Diners' dishes ride on this tray, 15 kg of them, between two robot posts whose inner faces are 402 mm apart. It must offer at least 320 × 400 mm and keep plates from sliding off. A loose silicone mat, 4 mm thick, lies on its floor between the rails and hangs over the floor's corners, out to the tray's full outline. Datum: the tray's centre, x across, y rearward.

A steel bracket on each post supports it from below, from x = ±168 outward. On one level the brackets run from y = −13 to 177, on another from −52 to 138; one design must suit both. M5 fastenings join tray and bracket at (±180, 0) and (±180, 125), and nothing may stand up there. The tray must not overhang the base, which ends at y = −246 and 261. Someone may lean on the front edge with 250 N. It is washed daily; 3,000 a year.

Leaning on the front edge decides the section. From the edge at y = −238 back to the higher bracket's end is 225 mm, so 250 N gives 56 N·m. A flat 2 mm sheet would sag some 17 mm. Side rails 15 mm high make the section 14 times as stiff; its modulus is then 276 mm³ and the stress about 204 MPa. S235 would have little margin, so I take S355.

The tray is 398 × 476 mm, 2 mm clear of each post. All four rails are bent up from one laser-cut blank at a 3 mm inside radius. They stop 66 mm short of the corners, so nothing needs drawing or welding, and the floor's rounded corners stay open. The end rails are 10 mm high, lower for hands reaching in. The rails' upper corners are rounded to 4 mm.

Four 5 mm holes take studs clinched into the floor from above, so they end flush and point down through the brackets. Powder coat stands daily washing.

The part in build123d (millimetres):

```python
"""Large tray."""

from build123d import *

BASE_TOP = 229
PLATE = 5
POST_Y, POST_LEAN = 10, 7.5
POST_THICK = 28
POST_X, POST_STEP = 197, 18  # centre line, and its step outward between the kinks
LOW_KINK = 135
HIGH_KINK = 654
TRAY_ROWS = (45, 253, 555)
TRAY_T, TRAY_BEND, TRAY_R, SIDE_RAIL, END_RAIL, RAIL_GAP, RAIL_R = 2, 3, 58, 15, 10, 66, 4
LARGE_TRAY = (398, 476)
STUD_IN = 21
STUD_PITCH = 125
PORTAL = Pos(0, POST_Y, BASE_TOP) * Rot(-POST_LEAN, 0, 0)
UP = (Align.CENTER, Align.CENTER, Align.MIN)


def symmetric(half):
    """A closed outline from its right half."""
    return [*half, *((-x, y) for x, y in reversed(half) if x)]


def post_x(z):
    return POST_X + POST_STEP * (LOW_KINK < z < HIGH_KINK)


def bores(points, d, depth=PLATE, z=0):
    """Upright holes; a tapped hole is drawn at its major diameter."""
    with BuildPart() as holes:
        with Locations(*[(x, y, z) for x, y in points]):
            Cylinder(d / 2, depth, align=UP)
    return holes.part


def around(centres, dx, dy):
    """A rectangular pattern about each centre; a pitch of 0 leaves a single row."""
    return [(x + i, y + j) for x, y in centres for i in sorted({-dx / 2, dx / 2}) for j in sorted({-dy / 2, dy / 2})]


def folded(plane, points, thickness, length, radius=0):
    """A strip whose middle line runs through the points, bent at an inside radius of one thickness, or at the one given."""
    radius = radius or thickness
    line = [Vector(p) for p in points]
    ways = [(b - a).normalized() for a, b in zip(line, line[1:])]
    mitres = [Vector(0, 0, 1).cross(a + b) * (thickness / 2 / (1 + a.dot(b))) for a, b in zip([ways[0], *ways], [*ways, ways[-1]])]
    left, right = ([at + mitre * s for at, mitre in zip(line, mitres)] for s in (1, -1))
    with BuildPart() as strip:
        with BuildSketch(plane) as section:
            Polygon(*right, *reversed(left), align=None)
            for k, (into, out) in enumerate(zip(ways, ways[1:]), 1):
                inner, outer = (left[k], right[k]) if into.cross(out).Z > 0 else (right[k], left[k])
                fillet(section.vertices().sort_by_distance(inner)[0], radius)
                fillet(section.vertices().sort_by_distance(outer)[0], radius + thickness)
        extrude(amount=length / 2, both=True)
    return strip.part


def row_place(z):
    """The middle of a row of bracket screws on the right post's inner face."""
    return (PORTAL * Pos(post_x(z) - POST_THICK / 2, 0, z)).position


TRAY_AT = [row_place(z) for z in TRAY_ROWS]
STUD_SHIFT = (TRAY_AT[2].Y - TRAY_AT[1].Y) / 2  # one tray fits both upper levels of the leaning posts
LARGE_STUDS = around([(0, TRAY_AT[1].Y + STUD_SHIFT)], 2 * (TRAY_AT[1].X - STUD_IN), STUD_PITCH)
TRAY_INSET = TRAY_BEND + TRAY_T + 1  # the floor stops short of the mat's corners
size = LARGE_TRAY
studs = LARGE_STUDS

(w, l), mid = size, TRAY_T / 2
with BuildPart() as part:
    with BuildSketch():
        RectangleRounded(w - 2 * TRAY_INSET, l - 2 * TRAY_INSET, TRAY_R - TRAY_INSET)
    extrude(amount=TRAY_T)
    add(folded(Plane.XZ, symmetric([(w / 2 - mid, SIDE_RAIL), (w / 2 - mid, mid)]), TRAY_T, l - 2 * RAIL_GAP, TRAY_BEND))
    add(folded(Plane.YZ, symmetric([(l / 2 - mid, END_RAIL), (l / 2 - mid, mid)]), TRAY_T, w - 2 * RAIL_GAP, TRAY_BEND))
    for axis, high in ((Axis.X, SIDE_RAIL), (Axis.Y, END_RAIL)):
        fillet([e for e in part.edges().filter_by(axis) if e.length < 2 * TRAY_T and abs(e.center().Z - high) < 0.1], RAIL_R)
    add(bores(studs, 5, TRAY_T), mode=Mode.SUBTRACT)  # clinch studs

result = part.part
```
